- Sets the distance between the inner rings of two ball bearings in a drone's rotor drive.
- Datum: upper face of the lower inner ring, on the shaft's axis.
- Bearings: 6901, 12 × 24 × 6 mm, with inner rings 15.8 mm across. The upper inner ring begins 14 mm above the datum.
- Shaft: 12 mm, with a 0.4 mm lead-in chamfer. An M5 screw at its end clamps both inner rings and this part together.
- Housing: a plain 24 mm bore, which stands still while shaft and inner rings turn at up to 3,840 rpm.
- Assembly: lower bearing, this part, upper bearing, and the shaft last, from above. Nobody can reach in to line the part up by then.
- The outer rings and their shields must not be touched.
- 12,000 a year.

The screw's clamping force must pass from ring to ring without loading the balls, so this is a stiff tube with square ends, 14 mm long. Its outside is 15 mm, so it bears on the inner rings and clears the shields. The bore is 12.2 mm, for an easy fit on the shaft.

A plain tube could slip sideways before the shaft arrives. A thin rim, 23.4 mm across, centres it in the 24 mm housing. It can lie at most 0.3 mm off centre, so its bore overlaps the shaft by 0.2 mm, and the 0.4 mm chamfer finds it. Once on the shaft, the rim turns clear of the housing. It begins 1.5 mm above the lower ring, clear of the stationary outer ring.

All surfaces are round about one axis, so it is turned, drilled and parted from aluminium bar.

The model, in build123d:

```python
"""Bearing spacer. Clamped between the inner rings; its rim centres it in the housing until the shaft comes."""

from build123d import *

BEARING_W = 6
BEARING_ZS = (6, 26)
SPACER_D, SPACER_BORE, SPACER_RIM, SPACER_STEP = 15, 12.2, 23.4, 1.5
Z = Vector(0, 0, 1)


def outline(plane, points, radius=0):
    with BuildSketch(plane) as sketch:
        Polygon(*points, align=None)
        if radius:
            fillet(sketch.vertices(), radius)
    return sketch.sketch


def turned(points, at=(0, 0, 0), along=Z, mode=Mode.ADD):
    """A profile of (radius, height) points revolved about an axis, at one place or at a list of places."""
    frame = Plane((0, 0, 0), z_dir=along)
    with BuildPart() as feature:
        revolve(outline(Plane(frame.origin, x_dir=frame.x_dir, z_dir=-frame.y_dir), points), Axis(frame.origin, along))
    with Locations(*(at if isinstance(at, list) else [at])):
        add(feature.part, mode=mode)


SPACER_Z = BEARING_ZS[0] + BEARING_W

bore, r, rim, step, length = SPACER_BORE / 2, SPACER_D / 2, SPACER_RIM / 2, SPACER_STEP, BEARING_ZS[1] - SPACER_Z
with BuildPart() as spacer:
    turned([(bore, 0), (r, 0), (r, step), (rim, step), (rim, 2 * step), (r, 2 * step), (r, length), (bore, length)])

result = spacer.part
```
